Design the end shield that holds a servo motor's rear bearing and carries its encoder. Distances run rearward from the front joint face, angles anticlockwise from the horizontal as seen from the front.

In front is a housing with a 122 mm bore, 7 mm deep, and 130 mm square outside, its corners cut back to a 129 mm circle beyond the middle 83 mm of each side. Four M6 screws enter from the rear on a 136 mm circle at 31°. The bearing, 47 x 14 mm, has its rear face at 11 mm. It must stay on the shaft when the shield is pulled off. Behind it go a wave spring, 2 mm high at work, and a 0.5 mm shim. Loads are 140 N across and 150 N from the spring.

The encoder's two M3 feet stand at 17 mm, 30 mm either side of the axis. A cover with a 71 mm bore seats at 14 mm, with four M3 screws on an 85 mm circle at 31°; its 1 mm gasket must end at 0.8 mm. No water may pass. 20,000 a year.

Bosses, ribs and seats on both faces suit a die casting, and 20,000 a year pays for the die. The material is A380, turned from both sides where it locates something.

The bearing seat is bored to 47.02 mm and is open to the front. Nothing overlaps the bearing there, so the shield slides off it. The seat's floor at 13.5 mm leaves exactly the spring's 2 mm and the shim's 0.5 mm. Six ribs tie the seat's boss to the rim, and the wall between them is 3.2 mm where the cover's pad doesn't thicken it.

At the front a 121.96 mm spigot has a groove that squeezes a 1.5 mm O-ring to 1.2 mm. At the rear a turned ring, 75 mm across, stands 0.8 mm above the gasket's pad. The cover stops on it, so the screws can't crush the gasket.

The cover's M3 holes run into bosses inside and stay blind; the encoder's are blind too. The M6 heads sink into 6.5 mm counterbores, outside the O-ring.

The part in CadQuery (millimetres):

```python
"""Rear shield.

z = 0 is the front joint face and +z points forward, so the brief's rearward distances are negative here.
The X_ figures also run forward, but from the motor's mounting face. Seen from the front, +x is to the right and +y up.
"""

import math
import cadquery as cq

FRAME = 130
FLANGE_T = 14
STATOR_HOUSING_L = 102
BAND_T = 7
BRAKE_HOUSING_L = 50
SHIELD_T = 12
PAD_H = 1.2
GASKET_GAP = 0.8
X_BAND = -FLANGE_T - STATOR_HOUSING_L
X_BRAKE_HOUSING = X_BAND - BAND_T
X_SHIELD = X_BRAKE_HOUSING - BRAKE_HOUSING_L
STOCK = 0.5  # on cast faces that are machined
DRAFT, CORE_DRAFT, CAST_R = 1, 3, 0.6  # the castings' sides lean
LEAD_IN = 0.5
ARM_W, RECESS_D, EDGE_R = 83, 129, 1
TIE_PCD, TIE_ANGLE = 136, 31
TIE_HEAD_D, TIE_HEAD_H = 10.5, 6.5
BORE_D = 122
SPIGOT_D, SPIGOT_L, SPIGOT_BORE = BORE_D - 0.04, 6, 116
ORING_ROOT_D = 119.6
ORING_W = 2.15
ORING_AT = 2.8
CLEAR = {3: 3.4, 4: 4.5, 6: 6.6}
PITCH = {3: 0.5, 4: 0.7, 6: 1, 12: 1}
RIB_T = 3
RIB_DROP = 1
FLANGE_WALL = 2.7
ARM_POCKET_AT = 17
ARM_POCKET_H = 8.5
SHIELD_WALL, REAR_BOSS_D, REAR_BOSS_H, SHIELD_HOLE_D, SHIELD_RIBS, SHIELD_RIB_ANGLE = 3.2, 54, 3.5, 30, 6, 45
REAR_BEARING, X_REAR_BEARING = (20, 47, 14), -184  # 6204
WAVE_H = 2
SHIM_T = 0.5
COVER_PILOT_D, COVER_LAND_D, X_ENCODER_FOOT = 70.6, 75, -190
COVER_W = 83
COVER_ARM_W = 55
COVER_RECESS_D = 81.4
COVER_PCD = 85
COVER_THREAD_L = 8
ENCODER_FEET = 60
FOOT_THREAD_L = 5.5


def polar(radius, angle):
    return radius * math.cos(math.radians(angle)), radius * math.sin(math.radians(angle))


def circle_of(pcd, count, angle=0):
    return [polar(pcd / 2, angle + 360 * k / count) for k in range(count)]


def slope(angle):
    return math.tan(math.radians(angle))


TIES = circle_of(TIE_PCD, 4, TIE_ANGLE)
COVER_HOLES = circle_of(COVER_PCD, 4, TIE_ANGLE)
FEET = circle_of(ENCODER_FEET, 2)


def half_section(points):
    """A closed outline of (radius, z), to be revolved."""
    return cq.Sketch().polygon([*points, points[0]])


def turned(section):
    """A half section revolved about the z axis."""
    return cq.Workplane("XZ").placeSketch(section).revolve(360, (0, 0, 0), (0, 1, 0))


def at_points(solid, points):
    """Copies of a solid, one at each (x, y)."""
    return cq.Workplane("XY").pushPoints(points).eachpoint(lambda place: solid.val().moved(place))


def stepped_outline(width, arm, recess_d, edge_r):
    """A square with its corners cut back to a circle."""
    return (
        cq.Sketch()
        .rect(width, arm)
        .rect(arm, width)
        .circle(recess_d / 2)
        .clean()
        .vertices(">X or <X or >Y or <Y")
        .fillet(edge_r)
        .reset()
    )


def drafted(sketch, z, depth, draft):
    """A sketch extruded from z over depth, its sides leaning inward."""
    solids = []
    for face in sketch:
        start = face.outerWire()
        end = start.offset2D(-abs(depth) * slope(draft), "intersection")[0]
        solids.append(cq.Solid.makeLoft([start.moved(cq.Location((0, 0, z))), end.moved(cq.Location((0, 0, z + depth)))]))
    return cq.Workplane(obj=cq.Compound.makeCompound(solids))


def core(sketch, z, depth, draft=CORE_DRAFT, radius=0.8):
    """What a die's core takes out, from z over depth: drafted, with a round floor edge."""
    return drafted(sketch, z, depth, draft).faces("<Z" if depth < 0 else ">Z").edges().fillet(radius)


def pin(d, z, depth, draft=CORE_DRAFT):
    """A tapered round pin or boss, d across at z."""
    return turned(half_section([(0, z), (d / 2, z), (d / 2 - abs(depth) * slope(draft), z + depth), (0, z + depth)]))


def boss(d, z, height, draft=CORE_DRAFT):
    """A tapered boss on a cast face at z, blended at its foot."""
    sunk, skirt = z - math.copysign(STOCK, height), d / 2 + CAST_R
    section = half_section([(0, sunk), (skirt, sunk), (skirt, z), (d / 2, z), (d / 2 - abs(height) * slope(draft), z + height), (0, z + height)])
    return turned(section.vertices(cq.selectors.NearestToPointSelector((d / 2, z, 0))).fillet(CAST_R).reset())


def drill_depth(size, length):
    """Full-diameter depth of the hole drilled for a blind thread."""
    return length + 1.6 * PITCH[size]


def tapped(size, length, z):
    """A blind tapped hole from z up."""
    r, deep = (size - PITCH[size]) / 2, drill_depth(size, length)
    return turned(half_section([(0, z), (size / 2, z), (size / 2, z + length), (r, z + length), (r, z + deep), (0, z + deep + r / slope(59))]))


def spigot_path(z, way, rim):
    """Turned contour of a joint face at z and its spigot, from the spigot's end outward."""
    r, end = SPIGOT_D / 2, z + way * SPIGOT_L
    return [(SPIGOT_BORE / 2 - 1, end), (r - 0.4, end), (r, end - way), (r, z), (rim, z)]


def cast_spigot(z, way):
    r, end = SPIGOT_D / 2 + STOCK, z + way * (SPIGOT_L + STOCK)
    return [(r + 0.7, z + way * STOCK), (r + 0.3, z + way * (STOCK + 0.2)), (r + 0.12, z + way * (STOCK + 0.7)), (r, end), (SPIGOT_BORE / 2, end)]


def beyond(path, z):
    """The stock between a turned contour and the plane z."""
    return half_section([*path, (path[-1][0], z), (path[0][0], z)])


def inside(path):
    """What a bored contour takes out."""
    return half_section([*path, (0, path[-1][1]), (0, path[0][1])])


def groove(root_d, z, width, reach=3):
    return half_section([(root_d / 2, z), (root_d / 2 + reach, z), (root_d / 2 + reach, z + width), (root_d / 2, z + width)])


def oring_groove(z, way):
    return groove(ORING_ROOT_D, z + way * ORING_AT - ORING_W / 2, ORING_W)


def arm_pockets():
    """Two pockets that core out one arm of a joint face, outside its spigot."""
    x = FRAME / 2 - FLANGE_WALL + 0.3 - 20 / 2
    upper = TIES[0][1] - TIE_HEAD_D / 2 - 1.5 - ARM_POCKET_AT
    lower = ARM_W / 2 - FLANGE_WALL - ARM_POCKET_AT
    return (
        cq.Sketch()
        .push([(x, ARM_POCKET_AT + upper / 2)])
        .rect(20, upper)
        .reset()
        .push([(x, -ARM_POCKET_AT - lower / 2)])
        .rect(20, lower)
        .reset()
        .circle(SPIGOT_D / 2 + STOCK + 0.75, mode="s")
        .clean()
        .vertices()
        .fillet(1.15)
        .reset()
    )


def arm_cores(z, way):
    pockets = core(arm_pockets(), z, way * (ARM_POCKET_H + STOCK), 3.2, 0.6)
    return [pockets.rotate((0, 0, 0), (0, 0, 1), 90 * k) for k in range(4)]


BODY_RIM = 79
Z_PAD, Z_FOOT = -SHIELD_T - PAD_H, X_ENCODER_FOOT - X_SHIELD
Z_LAND = Z_PAD - GASKET_GAP  # the cover is screwed down on this ring, which sets the gasket's squeeze
Z_SEAT_FLOOR = X_REAR_BEARING - WAVE_H - SHIM_T - X_SHIELD
REAR_SEAT_R = REAR_BEARING[1] / 2 + 0.01
SHIELD_FRONT = spigot_path(0, 1, BODY_RIM)
SHIELD_REAR = [(SHIELD_HOLE_D / 2 - 2, Z_FOOT), (COVER_PILOT_D / 2 - LEAD_IN, Z_FOOT), (COVER_PILOT_D / 2, Z_FOOT + LEAD_IN), (COVER_PILOT_D / 2, Z_LAND),
               (COVER_LAND_D / 2, Z_LAND), (COVER_LAND_D / 2, Z_PAD), (52, Z_PAD)]
SHIELD_BORE = [(REAR_SEAT_R + 1, REAR_BOSS_H + 0.5), (REAR_SEAT_R, REAR_BOSS_H - 0.5), (REAR_SEAT_R, Z_SEAT_FLOOR), (SHIELD_HOLE_D / 2, Z_SEAT_FLOOR), (SHIELD_HOLE_D / 2, Z_FOOT - 1)]


def shield_casting():
    floor, rim_end, foot = SHIELD_WALL - SHIELD_T, SPIGOT_L + STOCK, Z_FOOT - STOCK

    # between the ribs
    pockets = cq.Sketch().circle(SPIGOT_BORE / 2 - 0.6).circle(REAR_BOSS_D / 2 + 0.45, mode="s")
    for k in range(SHIELD_RIBS // 2):
        pockets = pockets.rect(SPIGOT_BORE, RIB_T - 1, angle=SHIELD_RIB_ANGLE + 360 * k / SHIELD_RIBS, mode="s")
    pockets = pockets.clean().vertices().fillet(2).reset()

    room = half_section([
        (SPIGOT_BORE / 2, rim_end), (SPIGOT_BORE / 2 - 0.4, -RIB_DROP), (REAR_BOSS_D / 2 + 0.25, -RIB_DROP), (REAR_BOSS_D / 2, REAR_BOSS_H),
        (REAR_SEAT_R - 0.3, REAR_BOSS_H), (REAR_SEAT_R - 1, Z_SEAT_FLOOR + STOCK), (SHIELD_HOLE_D / 2 - 0.3, Z_SEAT_FLOOR + STOCK),
        (SHIELD_HOLE_D / 2 - 0.7, foot), (0, foot), (0, rim_end),
    ])
    room = room.vertices(cq.selectors.NearestToPointSelector((REAR_SEAT_R, Z_SEAT_FLOOR, 0))).fillet(CAST_R).reset()

    part = (
        drafted(stepped_outline(FRAME, ARM_W, RECESS_D, 1.5 * EDGE_R), STOCK, -SHIELD_T - STOCK, 1.3 * DRAFT)
        .faces("<Z")
        .edges()
        .fillet(0.8 * EDGE_R)
        .union(drafted(stepped_outline(COVER_W, COVER_ARM_W, COVER_RECESS_D, EDGE_R), -SHIELD_T, -PAD_H - STOCK, 4))
        .union(pin(COVER_LAND_D + 3 * STOCK, Z_PAD, Z_LAND - STOCK - Z_PAD, 10))
        .union(boss(COVER_PILOT_D + 3 * STOCK, Z_LAND - STOCK, Z_FOOT - Z_LAND))
        .union(turned(inside(cast_spigot(0, 1))))
        .cut(turned(room))
        .cut(core(pockets, -RIB_DROP, floor + RIB_DROP, 3.3, 2 * CAST_R))
        .union(at_points(boss(6.9, floor, 6.5, 3.5), COVER_HOLES))
    )
    for arm_core in arm_cores(STOCK, -1):
        part = part.cut(arm_core)
    return (
        part
        .cut(at_points(pin(TIE_HEAD_D - STOCK, -SHIELD_T, TIE_HEAD_H - STOCK, 4), TIES))
        .cut(at_points(pin(CLEAR[6] + 0.2, -SHIELD_T, SHIELD_T + STOCK, 4), TIES))
    )


# seen from the rear, y runs the other way
rear = cq.Workplane(cq.Plane(origin=(0, 0, -SHIELD_T), xDir=(1, 0, 0), normal=(0, 0, -1)))

result = (
    shield_casting()
    .cut(turned(beyond(SHIELD_FRONT, 10)))
    .cut(turned(beyond(SHIELD_REAR, -20)))
    .cut(turned(inside(SHIELD_BORE)))
    .cut(turned(oring_groove(0, 1)))
    .copyWorkplane(rear)
    .pushPoints([(x, -y) for x, y in TIES])
    .cboreHole(CLEAR[6], TIE_HEAD_D, TIE_HEAD_H)
    .cut(at_points(tapped(3, COVER_THREAD_L, Z_PAD), COVER_HOLES))
    .cut(at_points(tapped(3, FOOT_THREAD_L, Z_FOOT), FEET))
)
```
